576 a year: a small holder for the clear end panes of a machine enclosure. Twelve of them hold one pane. The pane is 6 mm thick and sits inside a frame of slotted profile, with its outer face flush with the frame's. The frame's inner edge has an 8 mm slot for M6 nuts, 20 mm behind that outer face. The pane has holes for M5 screws, 20 mm in from the frame's edge, and is screwed on from outside with nobody behind it. If somebody leans on the pane, one holder may take 150 N, square to the pane. Fitters must be able to slide it along the slot to find the hole. Dry hall.

One face bolts to the frame and the other backs the pane, so a length of 30 x 30 x 6 mm angle does the job. It is bought in bars, sawn into 40 mm pieces, drilled, tapped and tumbled. At this number a stock section needs no tooling of its own.

The foot has a 6.6 mm hole 14 mm behind the pane's inner face. Add the 6 mm pane and the screw meets the slot at 20 mm, which sets the pane flush. The upright leg has an M5 thread 20 mm above the frame. Nobody can hold a nut behind the pane, and 6 mm of aluminium gives the thread seven turns.

150 N at 20 mm height bends the leg with 3 N m. Over 40 x 6 mm that is 12.5 MPa.

The part in CadQuery (millimetres):

```python
"""Glazing clip. Its foot lies on the frame at z = 0, and the pane's inner face, 6 mm behind the frame's outer face, bears on x = 0."""

import cadquery as cq

CLEAR = {3: 3.4, 4: 4.5, 5: 5.5, 6: 6.6, 8: 9, 10: 11}  # ISO 273 medium
GLAZING = 6
CELL = 40  # grid of the profile
CLIP_LEG, CLIP_WALL, CLIP_WIDE, CLIP_HOLE = 30, 6, 40, 20

thick = GLAZING

clip = (
    cq.Workplane("XZ")
    .polyline([(0, 0), (CLIP_LEG, 0), (CLIP_LEG, CLIP_WALL), (CLIP_WALL, CLIP_WALL), (CLIP_WALL, CLIP_LEG), (0, CLIP_LEG)])
    .close()
    .extrude(CLIP_WIDE / 2, both=True)
)

drill = cq.Workplane("XY", origin=(CELL / 2 - thick, 0, 0)).circle(CLEAR[6] / 2).extrude(CLIP_WALL)
tap = cq.Workplane("YZ", origin=(0, 0, CLIP_HOLE)).circle(5 / 2).extrude(CLIP_WALL)

result = clip.cut(drill).cut(tap)
```
